The skeleton of a robot's left hand. From the wrist axis, x runs to the fingertips, y to the palm, z to the little finger (mm).

- Hand base: slot 24 wide across y, floor at x = 120; M3 screws at y ±7.5, z ±8.5.
- Four finger units bed on y = 4. Knuckle pins (x, z, splay): 218, −29, −2°; 219, −8.5, 1°; 218, 12, 4°; 215, 32.5, 7°. M2 threads 34 and 46 behind each.
- Thumb swivel, 21 across: axis along x at y = 13, z = −25, filling x = 130.5 to 146; bushes 7 × 3 at both ends. Its cap lies on the wrist side of the upper bush, at x = 125 to 127.3. Its motor bears on y = 7, M2 threads at x = 152.2 and 160.2.
- Circuit board on y = −0.6; M2 screws at (136.5, ±9), (156.5, ±20.5). Thumb leads plug into two sockets on its palm side, at x = 148 to 157, z = 0.
- Wrist leads: 10 mm grommet at y = −2, z = 0.
- Cover screws, 2.2 mm: (179, 0), (179, 18.7).
- Load: 3 kg at x = 200, y = 40, z = 0.
- 60 a year.

Fingers and thumb motor bear on planes 3 mm apart, y = 4 and y = 7. A 3 mm plate therefore serves both, with countersunk M2 screws through it from either side.

At the wrist it grows into a block 24 mm deep and 26 mm wide. The block fits the base's slot, which sets the hand's angle, and holds four M3 threads and the grommet.

The load bends the plate most near the block, so a rib thickens it to 8 mm as far as x = 165. The thumb's leads need a window there, 10.4 mm wide. Two strips of 3.8 × 8 mm remain beside it. The load lies 54 mm beyond the window's near end and 32 mm off the strips' middle, so its lever reaches 63 mm: 30 N × 63 mm / 81 mm³ = 23 MPa, even without the plate's help.

Two 3 mm lugs carry the swivel's bushes, reamed in one pass so that they line up. Four short posts lift the board to its plane.

In 6061-T6 it is milled from both sides as one piece, so fingers and thumb keep their places to each other.

The part in build123d (millimetres):

```python
"""Left palm frame. A ribbed plate for the finger units, the board and the swivel motor, with two lugs for the swivel, under a block that meets the hand base"""

import math
from types import SimpleNamespace
from build123d import *

LEFT = 1
PITCH = {2: 0.4, 2.5: 0.45, 3: 0.5, 4: 0.7, 5: 0.8, 6: 1}
CLEARANCE = {2: 2.4, 2.5: 2.9, 3: 3.4, 4: 4.5}
SUNK_HEAD = 2.24  # ISO 10642, times the thread
BOARD_T = 1.6
PIVOT_BORE = 13
FRAME_Y, FRAME_BLOCK, FRAME_SCREWS = (4, 7), (120, 127.5, 12, 13), [(y, z) for y in (-7.5, 7.5) for z in (-8.5, 8.5)]
FRAME_OUTLINE = [(168, -36, 20), (200.7, -37.5, 2), (200.7, 40, 2), (168, 38, 20), (131, 22.5, 2), (131, 13, 3.5), (122, 13), (122, -13)]  # x, z, from one side of the swivel round to the other
FRAME_RIB, FRAME_WINDOW = (165, 9), (146, 159, 5.2)  # its end and half width; the window to the thumb's two sockets: from, to and half width
PALM_TIES = [(179, 0), (179, 18.7)]
HAND_BOARD_Y = -0.6
HAND_BOARD_SCREWS = [(136.5, -9), (136.5, 9), (156.5, -20.5), (156.5, 20.5)]
FINGERS = {"index": (218, -29, -2, "Fingertip"), "middle": (219, -8.5, 1, "Long fingertip"), "ring": (218, 12, 4, "Fingertip"), "little": (215, 32.5, 7, "Short fingertip")}  # x, z, splay
KNUCKLE_Y = 2
ACTUATOR_FRONT = -13
ACTUATOR_SCREWS = (-21, -33)
SWIVEL_AT = (146, 13, -25)
SWIVEL_SHAFT = 5
SWIVEL_SCREWS = (3, 11)
SWIVEL_BUSH, SWIVEL_SPAN, SWIVEL_LUG, SWIVEL_PLAY = (SWIVEL_SHAFT + 0.03, 7, 3), 15.5, 5.5, 0.2  # two lugs of the palm frame carry the swivel between them
GROMMETS = {"Pulley grommet": (10, PIVOT_BORE, 11), "Camera grommet": (2.2, 5, 11), "Palm grommet": (8.4, 10, 7.5)}  # bore, outside, length
PALM_LEAD_Y = -2


def outline(corners, plane=Plane.XY):
    """A sketch through corners (u, v) or (u, v, radius)."""
    spots, edges, ends = [Vector(*c[:2]) for c in corners], [], []
    for k, (corner, p) in enumerate(zip(corners, spots)):
        if len(corner) < 3 or not corner[2]:
            ends.append((p, p))
            continue
        a, b = (spots[k - 1] - p).normalized(), (spots[(k + 1) % len(spots)] - p).normalized()
        half, r = math.acos(a.dot(b)) / 2, corner[2]
        ends.append((p + a * (r / math.tan(half)), p + b * (r / math.tan(half))))
        edges.append(Edge.make_three_point_arc(ends[-1][0], p + (a + b).normalized() * (r / math.sin(half) - r), ends[-1][1]))
    edges += [Edge.make_line(a[1], b[0]) for a, b in zip(ends, ends[1:] + ends[:1]) if (a[1] - b[0]).length > 1e-6]
    return facing(Wire.combine(edges)[0], plane)


def facing(wire, plane):
    face = Face(wire)
    return plane * (face if face.normal_at().Z > 0 else -face)


def half_section(corners):
    """Half a turned section, to revolve about Z: corners (radius, z) or (radius, z, chamfer)."""
    spots, out = [Vector(*c[:2]) for c in corners], []
    for k, (corner, p) in enumerate(zip(corners, spots)):
        out += [p + (q - p).normalized() * corner[2] for q in (spots[k - 1], spots[(k + 1) % len(spots)])] if len(corner) > 2 else [p]
    return outline([(p.X, p.Y) for p in out], Plane.XZ)


def oblong(u0, u1, v0, v1, radius=0, plane=Plane.XY):
    return outline([(u0, v0, radius), (u1, v0, radius), (u1, v1, radius), (u0, v1, radius)], plane)


def disc(d, at=(0, 0), plane=Plane.XY):
    return plane * Pos(*at) * Face(Wire.make_circle(d / 2))


def front_plane(y):
    """Sketch in x and z; it extrudes toward -y, the back of the hand."""
    return Plane.XZ.offset(-y)


def toward(at, way, x_dir=None):
    return Plane(origin=Vector(at), z_dir=Vector(way), **({"x_dir": Vector(x_dir)} if x_dir else {})).location


def plain(d, depth, **more):
    return SimpleNamespace(**{"d": d, "depth": depth, "pitch": 0, "blind": False, "reamed": False, "sunk": 0, "bore": 0, "bore_depth": 0, **more})


def reamed(d, depth, blind=False):
    return plain(d, depth, reamed=True, blind=blind)


def tapped(d, engaged):
    """A blind thread for a screw that goes in so far."""
    return plain(d, round(engaged + 1.6 * PITCH[d], 1), pitch=PITCH[d], blind=True)


def tapped_through(d, depth, pitch=0):
    return plain(d, depth, pitch=pitch or PITCH[d])


def countersunk(d, depth):
    return plain(CLEARANCE[d], depth, sunk=SUNK_HEAD * d)


def drilled_depth(hole):
    """How far the drill's full diameter goes."""
    return hole.depth + (round(1.7 * hole.pitch, 1) + 0.7 * hole.reamed if hole.blind else 0)


def drill(places, hole):
    r, core, deep = hole.d / 2, (hole.d - hole.pitch - 0.2 * hole.reamed) / 2, drilled_depth(hole)
    mouth = [(hole.sunk / 2, 0.5), (hole.sunk / 2, 0), (r, r - hole.sunk / 2)] if hole.sunk else [(hole.bore / 2, 0.5), (hole.bore / 2, -hole.bore_depth), (r, -hole.bore_depth)] if hole.bore else [(r, 0.5)]
    end = [(r, -hole.depth), *([(core, -hole.depth), (core, -deep)] if deep > hole.depth else []), (0, -deep - 0.36 * core)] if hole.blind else [(r, -hole.depth), (0, -hole.depth)]
    cutter = Solid.revolve(half_section([(0, 0.5), *mouth, *end]), 360, Axis.Z)
    add([place * cutter for place in places], mode=Mode.SUBTRACT)


def finger_place(name, side=LEFT):
    x, z, splay, _ = FINGERS[name]
    return Pos(x, KNUCKLE_Y, side * z) * Rot(0, -side * splay, 0)


def actuator_screw_places(y):
    return [toward((ACTUATOR_FRONT + x, y, 0), (0, 1, 0)) for x in ACTUATOR_SCREWS]


SWIVEL_MOTOR_Z = -SWIVEL_BUSH[2] - SWIVEL_PLAY  # its face


def palm_places(spots, y, way):
    return [toward((x, y, z), (0, way, 0)) for x, z in spots]


def palm_lead_place():
    return toward((FRAME_BLOCK[0], PALM_LEAD_Y, 0), (-1, 0, 0))


(back, palm), (top, foot, deep, wide), (x, y, z), thick = FRAME_Y, FRAME_BLOCK, SWIVEL_AT, SWIVEL_BUSH[2]
upper, outer, (end, half), (near, far, window) = x - SWIVEL_SPAN, z - SWIVEL_LUG, FRAME_RIB, FRAME_WINDOW
arm = [(upper - thick, -wide, 3.2), (upper - thick, outer), (upper, outer)]
rib = [(top, -wide), *arm, (upper, -half, 3.2), (end, -half, 3), (end, half, 3), (foot, half, 3.2), (foot, wide), (top, wide)]
with BuildPart() as frame:
    extrude(outline([*arm, (upper, -wide, 3.2), (x, -wide, 3.2), (x, outer - 0.5), *FRAME_OUTLINE], front_plane(palm)), palm - back)
    extrude(oblong(top, foot, -wide, wide, 0, front_plane(deep)), 2 * deep)
    extrude(outline(rib, front_plane(deep)), deep - palm)
    extrude([oblong(start, start + thick, outer, z + SWIVEL_LUG, 0, front_plane(y + SWIVEL_LUG)) for start in (upper - thick, x)], y + SWIVEL_LUG - palm)
    extrude([disc(4.6, p, front_plane(back)) for p in HAND_BOARD_SCREWS], back - HAND_BOARD_Y)
    extrude(oblong(near, far, -window, window, 3.2, front_plane(deep)), deep - back, mode=Mode.SUBTRACT)
    drill([toward((top, v, w), (-1, 0, 0)) for v, w in FRAME_SCREWS], tapped(3, 5))
    drill([palm_lead_place()], plain(GROMMETS["Palm grommet"][1], foot - top))
    drill([toward((upper - thick, y, z), (-1, 0, 0))], reamed(SWIVEL_BUSH[1], SWIVEL_SPAN + 2 * thick))
    drill(palm_places(HAND_BOARD_SCREWS[:2], HAND_BOARD_Y, -1), tapped(2, 6 - BOARD_T))
    drill(palm_places(HAND_BOARD_SCREWS[2:], HAND_BOARD_Y, -1), tapped_through(2, palm - HAND_BOARD_Y))
    drill(palm_places(PALM_TIES, palm, 1), plain(2.5, palm - back))
    drill(palm_places([(x - SWIVEL_MOTOR_Z + down, z) for down in SWIVEL_SCREWS], back, -1), countersunk(2, palm - back))
    drill([finger_place(name) * place for name in FINGERS for place in actuator_screw_places(palm - KNUCKLE_Y)], countersunk(2, palm - back))

result = frame.part
```
